The sloping face of a welding cabinet has an opening over the welding supply's controls. They must be readable when it is shut and reachable when it is open.

Positions run across from the cabinet's middle (left is negative) and up the slope from its foot.

- Opening: −334 to −26 across, 35 to 222 up. The door lies flush in a 2 mm sheet with 1.5 mm of gap.
- Stops lie behind its upper and lower edges and reach 8 mm into the opening.
- Hinges: two leaves, 20 × 30 mm, on the back, from −53.5 to −33.5 across, centred 72 and 185 up.
- Lock at (−304, 128): 16 mm body with 14 mm flats facing up and down the slope. Its nut is 19 mm across flats.
- The controls need a clear view of at least 180 × 110 mm through a pane fixed from behind.
- Spatter and dust. 300 a year.

The door only carries a pane and a lock, so flat 2 mm DC01 is enough. It matches the sheet round it and lies flush. Laser cutting makes outline, window and lock hole in one go. The hinge leaves are welded on behind, which leaves the face free of screws.

The outline is 305 × 184 mm, 1.5 mm inside the opening on every side.

The window is 197 × 121 mm with 10 mm corners. Its place follows from what lies behind: a pane lapping it by 10 mm for glue still clears the lock's nut on the left by about 4 mm, the hinge leaves on the right and the stops above and below.

The lock hole is 16.3 mm across with flats 14.3 mm apart. The flats keep the lock's body from turning with the key.

CAD program (CadQuery, mm):

```python
"""Door."""

import cadquery as cq

SHEET = 2
GAP = 1.5
DOOR, WINDOW, LOCK_AT = (-334, -26, 35, 222), (-279, -82, 67, 188), (-304, 128)  # on the slope
LOCK_D = 16
LOCK_FLATS = 14


def opening(u0, u1, v0, v1, inset=0, r=2):
    return (
        cq.Workplane("XY")
        .center((u0 + u1) / 2, (v0 + v1) / 2)
        .rect(u1 - u0 - 2 * inset, v1 - v0 - 2 * inset)
        .extrude(SHEET)
        .edges("|Z")
        .fillet(r)
    )


def lock_section(play=0):
    flats = cq.Workplane("XY").center(*LOCK_AT).rect(2 * LOCK_D, LOCK_FLATS + 2 * play).extrude(SHEET)
    return cq.Workplane("XY").center(*LOCK_AT).circle(LOCK_D / 2 + play).extrude(SHEET).intersect(flats)


result = opening(*DOOR, GAP).cut(opening(*WINDOW, r=10)).cut(lock_section(0.15))
```
